Front right corner cover of an enclosed laboratory robot, sterilised inside by UV; no direct light may pass. Datum: x from mid-machine, y back from the deck's front edge, z from the bench.

- Door opening: x up to 465, z 120 to 550. Below lies the deck, z 108 to 120; above, a beam from y 17.
- Outside: rail and window end at x 548.5. M4 screws at y 29.5, z 78, 200, 470 and 580. The side panel starts at y 45.5 and z 12, and the machine's side is x 550; the cover's lower end is level with the panel's.
- Hood: front sheet to x 467, inner face at y 1.5, z 585 up to a roof at 878.5. The beam closes the gap behind it up to z 610. At the front corner the roof has a bend relief, open from x 467 to 468.5 and back to y 4.5.
- A magnetic door switch looks through the cover into the opening: M4 at y 15, z 139 and 161. A gas spring's 8 mm pin passes at y 28, z 258.

60 a year.

The cover carries no load, so 1.5 mm sheet will do. It must not be magnetic, as the door switch looks through it; 5052 aluminium also bends well.

One blank, cut by laser, is bent round the corner: a return 40 mm deep along the opening, a front face that slants back 15 mm over its 85 mm width, and a 30 mm side against window and rail. The return stands only between z 120.5 and 549, because deck and beam fill the space below and above it.

Beside the hood the front face ends in a strip that lies 0.2 mm behind the hood's sheet and overlaps it by 12 mm. A plain butt joint there would let UV straight out. The strip starts at z 608, where the beam still closes the gap.

At the roof the corner is filled with black silicone, from outside, once the hood is on and before the lamp is lit. The sheets alone would let direct UV out there: the strip's back is at y 3.2, so 1.5 x 1.3 mm of the roof's bend relief stays open behind it, and the strip's notch for the hood's bend leaves 0.5 x 1.5 mm open beside the hood's edge. Whenever the hood has been off, the corner is filled afresh.

The pin's hole is 8.5 mm, so the gas spring doesn't push on the sheet. The blank's edges are brushed to a 0.2 mm break before bending, then the piece is powder coated.

The part in CadQuery (millimetres):

```python
"""Right pillar: the front right corner cover. x and z are the brief's, but y = 0 lies 375 behind the deck's front edge."""

import cadquery as cq

M4_CLEAR = 4.5
WIDTH = 1100
HEIGHT = 880
FRONT = -375
SHEET, BEND_R = 1.5, 1.5
EDGE_BREAK = 0.2  # the blank is too large to tumble, so it is brushed at the bench before bending
OPENING_X, OPENING_TOP = 465, 550
PILLAR_SLANT, PILLAR_RETURN, PILLAR_SEAM = 15, -335, -330
HOOD_X = 467
LAP_W, LAP_Y, LAP_Z = 12, FRONT + SHEET + 0.2, 608  # the pillars lap behind the hood, so that no UV light gets out
LEG_BOTTOM = 12
BAR = 60
BEAM_T = 25
DECK_Z, DECK_T = 120, 12
BASE_TOP = DECK_Z - DECK_T
BASE_Z = BASE_TOP - BAR
FRAME_FRONT = -358
BEAM_Y = FRAME_FRONT + BEAM_T / 2
BEAM_Z = OPENING_TOP + BAR / 2
STRUT_PIN = 8
STRUT_FOOT = (-347, 258)
SWITCH_HOLES = 22
SWITCH_Y = FRONT + 15
SWITCH_Z = 150

PILLAR_SCREWS = [(BEAM_Y, z) for z in (200, 470, BEAM_Z)]
SKIRT_SCREW = (BEAM_Y, BASE_Z + BAR / 2)
SWITCH_SCREWS = [(SWITCH_Y, SWITCH_Z + s * SWITCH_HOLES / 2) for s in (-1, 1)]

SLOPE = PILLAR_SLANT / (WIDTH / 2 - OPENING_X)
ROOF_UNDER = HEIGHT - SHEET
LAP_BEND = OPENING_X + (LAP_Y - FRONT) / SLOPE


def block(xs, ys, zs):
    return cq.Workplane(origin=(xs[0], ys[0], zs[0])).box(xs[1] - xs[0], ys[1] - ys[0], zs[1] - zs[0], centered=False)


def folded(points, z0, z1):
    """Bent sheet: its section has one face on the points and the metal to their left. All bends turn left."""
    at = [cq.Vector(*p) for p in points]
    left = [cq.Vector(a.y - b.y, b.x - a.x).normalized() for a, b in zip(at, at[1:])]
    mitres = [left[0], *((a + b) * (1 / (1 + a.dot(b))) for a, b in zip(left, left[1:])), left[-1]]
    other = [(p + m * SHEET).toTuple()[:2] for p, m in zip(at, mitres)]
    body = cq.Workplane(origin=(0, 0, z0)).polyline([*points, *other[::-1]]).close().extrude(z1 - z0)
    middle = (z0 + z1) / 2
    for outside, inside in zip(points[1:-1], other[1:-1]):
        body = body.edges(cq.selectors.NearestToPointSelector((*outside, middle))).fillet(BEND_R + SHEET)
        body = body.edges(cq.selectors.NearestToPointSelector((*inside, middle))).fillet(BEND_R)
    return body


def cut_back(sheet, by, z0, z1):
    """Takes the pillar's return off between two heights, and so much of its face."""
    along_face = cq.Plane(origin=(OPENING_X, FRONT, z0), xDir=(1, SLOPE, 0), normal=(0, 0, 1))
    corner = cq.Workplane(along_face).center(by - 15, 0).rect(30, 120).extrude(z1 - z0)
    flange = block((OPENING_X, OPENING_X + SHEET), (FRONT + 10, PILLAR_RETURN), (z0, z1))
    return sheet.cut(corner).cut(flange)


def break_edges(sheet, size):
    """Chamfers the cut edges on both faces of a sheet, over its bends too. Round holes are left, as screws and the spacer on the gas spring's pin cover them."""
    return (
        sheet.faces("%PLANE")
        .filter(lambda f: f.Area() < 2000)  # the narrow faces across the sheet's thickness
        .edges()
        .filter(lambda e: abs(e.Length() - SHEET) > 0.001 or e.BoundingBox().zlen > 1)  # not the corners through the sheet
        .chamfer(size)
    )


def make_right_pillar(edge=EDGE_BREAK):
    sheet = folded(
        [(OPENING_X, PILLAR_RETURN), (OPENING_X, FRONT), (WIDTH / 2, FRONT + PILLAR_SLANT), (WIDTH / 2, PILLAR_SEAM)],
        LEG_BOTTOM,
        ROOF_UNDER,
    )
    sheet = cut_back(sheet, 5.5, LEG_BOTTOM, DECK_Z + 0.5)  # the return stands only in the opening
    sheet = cut_back(sheet, 5.5, OPENING_TOP - 1, HEIGHT)
    sheet = cut_back(sheet, 13, LAP_Z - 2, HEIGHT)
    lap = folded([(HOOD_X - LAP_W, LAP_Y), (LAP_BEND, LAP_Y), (LAP_BEND + 10, LAP_Y + 10 * SLOPE)], LAP_Z, ROOF_UNDER)
    sheet = sheet.union(lap)
    sheet = sheet.cut(block((0, HOOD_X + 0.5), (FRONT, 0), (ROOF_UNDER - BEND_R, HEIGHT)))  # clears the hood's bend; black silicone fills the corner once the hood is on

    opening_side = cq.Workplane("YZ", origin=(OPENING_X, 0, 0))
    outer_side = cq.Workplane("YZ", origin=(WIDTH / 2, 0, 0))
    sheet = (
        sheet.cut(opening_side.pushPoints([STRUT_FOOT]).circle((STRUT_PIN + 0.5) / 2).extrude(SHEET))
        .cut(outer_side.pushPoints([*PILLAR_SCREWS, SKIRT_SCREW]).circle(M4_CLEAR / 2).extrude(-SHEET - 1))
        .cut(opening_side.pushPoints(SWITCH_SCREWS).circle(M4_CLEAR / 2).extrude(SHEET + 1))
    )
    return break_edges(sheet, edge)


result = make_right_pillar()
```
